Each end of a toy's driven axle needs a wheel body that carries a soft tyre. Measured outward from the axle's middle, the bearing cheek ends at 8.55 mm and the axle at 13; its end is 2 mm thick, with a knurl raised to 2.06 at most. The tyre is 4 mm wide and 20 mm across, with a bore of 15.6 mm that should be stretched by 0.4 mm to hold. A wheel may see 55 N when somebody leans on the toy, and up to 66 mN·m if it alone grips the floor. It runs at about 200 rpm on indoor floors. With two in every toy, 400,000 are made a year.

The tyre's stretch sets the rim at 15.6 + 0.4 = 16 mm, and its width sets the rim's 4 mm.

The hub is 4.3 mm long. It stands 0.3 mm proud on the inner side, so if the axle drifts, only this small face, 4.4 mm across, rubs on the cheek and the tyre stays clear. Pressed flush with the axle's end, it leaves 13 − 4.3 − 8.55 = 0.15 mm of play there.

A solid wheel would sink and cool slowly. This one is a dish: a web 1.2 mm thick closes the outer face, and a rim of 1.2 mm surrounds the hollow, which opens inward where nobody sees it.

PP is cheap and tough enough to be pressed over a knurl without cracking. The bore is 1.96 mm with a 0.3 mm lead-in on the inner side, where the axle enters. The wheel is injection moulded, with the dish in the core.

The model, in FreeCAD:

```python
"""Drive wheel. Z = 0 is the hub's inner face, 8.7 mm from the axle's middle, and +Z points outward."""

import FreeCAD as App
import Part
from FreeCAD import Vector

THIN = 1.2  # web and rim of the dish
LEAD = 0.3  # lead-in at the mouth of a bore
TIGHT_D = 1.96
MAIN_HUB_D = 4.4
RIM_D = 16
TYRE_W = 4
HUB_PROUD = 0.3
d = RIM_D
width = TYRE_W + HUB_PROUD
hole = TIGHT_D

points = [(hole / 2, LEAD), (hole / 2 + LEAD, 0), (MAIN_HUB_D / 2, 0), (MAIN_HUB_D / 2 + 0.1, width - THIN), (d / 2 - THIN - 0.1, width - THIN), (d / 2 - THIN, HUB_PROUD),
          (d / 2, HUB_PROUD), (d / 2 - 0.04, width), (hole / 2, width)]
profile = Part.Face(Part.makePolygon([Vector(x, 0, z) for x, z in points + points[:1]]))

result = profile.revolve(Vector(0, 0, 0), Vector(0, 0, 1), 360)
Part.show(result)
```
